A robot's rubber track is driven by a sprocket on the outer side of its frame; on the inner side a second wheel must carry the track's teeth and turn freely, with up to 1.4 kN when the robot drops off a kerb. Measured inward from the frame's inner face, its bearing (60 x 78 x 10 mm) lies from 1 to 11 mm, the track's edge is at 22 mm, screw heads on the hub begin at 21 mm out to a radius of 42 mm, and a chain runs from 29 mm on. The tips of the track's teeth lie on a radius of 99.3 mm, mud and grit must fall through, and 240 wheels are needed a year.

The teeth only rest on this wheel, so it needs no tooth gaps: a plain rim, 198.3 mm across and 22 mm wide, lies just under their tips. It is turned from 6061.

The 8 mm web stands between 5 and 13 mm from the frame. That dish keeps it 8 mm clear of the screw heads; a web at the rim's inner edge would strike them. Fourteen spokes, 4.4 mm wide, are milled out of the web, and mud falls through between them. If one spoke carried the whole 1.4 kN, it would be pressed with 1,400 / (4.4 x 8) = 40 MPa. The track rests on the rim from 1 to 22 mm, so its load acts 2.5 mm inward of the web's middle and bends the spoke with 1,400 x 2.5 / (4.4 x 8² / 6) = 75 MPa more. Together that is 115 MPa, under half of the 240 MPa at which 6061-T6 yields.

The bearing's seat is bored 78.04 mm, which leaves room for retaining compound, since a thin ring pressed into aluminium could be squeezed. A 2 mm lip stops the bearing, and 4 mm of wall surrounds it.

CAD program (CadQuery, mm):

```python
"""Inner wheel. It runs free on the hub and carries the track's teeth. z counts outward from the robot's middle plane: the frame's inner face lies at z = 147, and the wheel reaches inward from z = 146 to 124."""

import math
import cadquery as cq

LEAD = 0.5  # lead-in of bores and spigots
BEARING_BOND = 0.04
TRACK_Y = 155
TRACK_PITCH = 30.2
BELT = 5
TOOTH = 4
SPROCKET_TEETH, SPOKES, WHEEL_W = 22, 14, 22
INNER_DISH = 10
SPROCKET_R = SPROCKET_TEETH * TRACK_PITCH / 2 / math.pi - BELT / 2
FRAME = 16
FRAME_IN = TRACK_Y - FRAME / 2
WHEEL_BEARING = 136
BOTH = (-1, 1)


def spoke(r, angle, centre=(0, 0)):
    return centre[0] + r * math.cos(math.radians(angle)), centre[1] + r * math.sin(math.radians(angle))


def normals(circles):
    """For each circle (x, y, r), anticlockwise, the outward direction of the tangent that leads on to the next."""
    return [math.degrees(math.atan2(b[1] - a[1], b[0] - a[0]) - math.acos((a[2] - b[2]) / math.dist(a[:2], b[:2]))) for a, b in zip(circles, [*circles[1:], circles[0]])]


def wrap(plane, *circles):
    """The outline of a band round circles (x, y, r), anticlockwise."""
    out = normals(circles)
    band = plane
    for k, c in enumerate(circles):
        start, middle, end = [spoke(c[2], out[k - 1] + (out[k] - out[k - 1]) % 360 * t, c) for t in (0, 0.5, 1)]
        band = band.lineTo(*start) if k else band.moveTo(*start)
        band = band.threePointArc(middle, end)
    return band.close()


def turned(*points):
    """Revolves the half section (radius, z) about the z axis."""
    return cq.Workplane("XZ").polyline(points).close().revolve(360, (0, 0, 0), (0, 1, 0))


def seat(d, mouth, floor):
    """A bore with a lead-in at its mouth."""
    lead = math.copysign(LEAD, floor - mouth)
    return turned((0, mouth), (d / 2 + LEAD, mouth), (d / 2, mouth + lead), (d / 2, floor), (0, floor))


def spoke_windows(inner, outer, z0, z1, spoke_w=4.4):
    """The openings between a wheel's spokes."""
    half = 180 / SPOKES
    small = (inner * math.sin(math.radians(half)) - spoke_w / 2) / (1 - math.sin(math.radians(half)))
    rim = [(*spoke(outer - 4.5, s * (half - math.degrees(math.asin((4.5 + spoke_w / 2) / (outer - 4.5))))), 4.5) for s in BOTH]
    window = wrap(cq.Workplane("XY", origin=(0, 0, z0)), (inner + small, 0, small), *rim).extrude(z1 - z0)
    return [window.rotate((0, 0, 0), (0, 0, 1), half + 2 * half * k) for k in range(SPOKES)]


outer, r = FRAME_IN - 1, SPROCKET_R - TOOTH - 0.1
inner = outer - WHEEL_W
wheel = turned((37, inner + INNER_DISH), (r - 3, inner + INNER_DISH), (r - 3, inner), (r, inner), (r, outer), (r - 3, outer), (r - 3, outer - 4), (43, outer - 4), (43, outer), (37, outer))
wheel = wheel.cut(seat(78 + BEARING_BOND, outer, WHEEL_BEARING))
for window in spoke_windows(44, r - 3.5, inner, outer):
    wheel = wheel.cut(window)

result = wheel
```
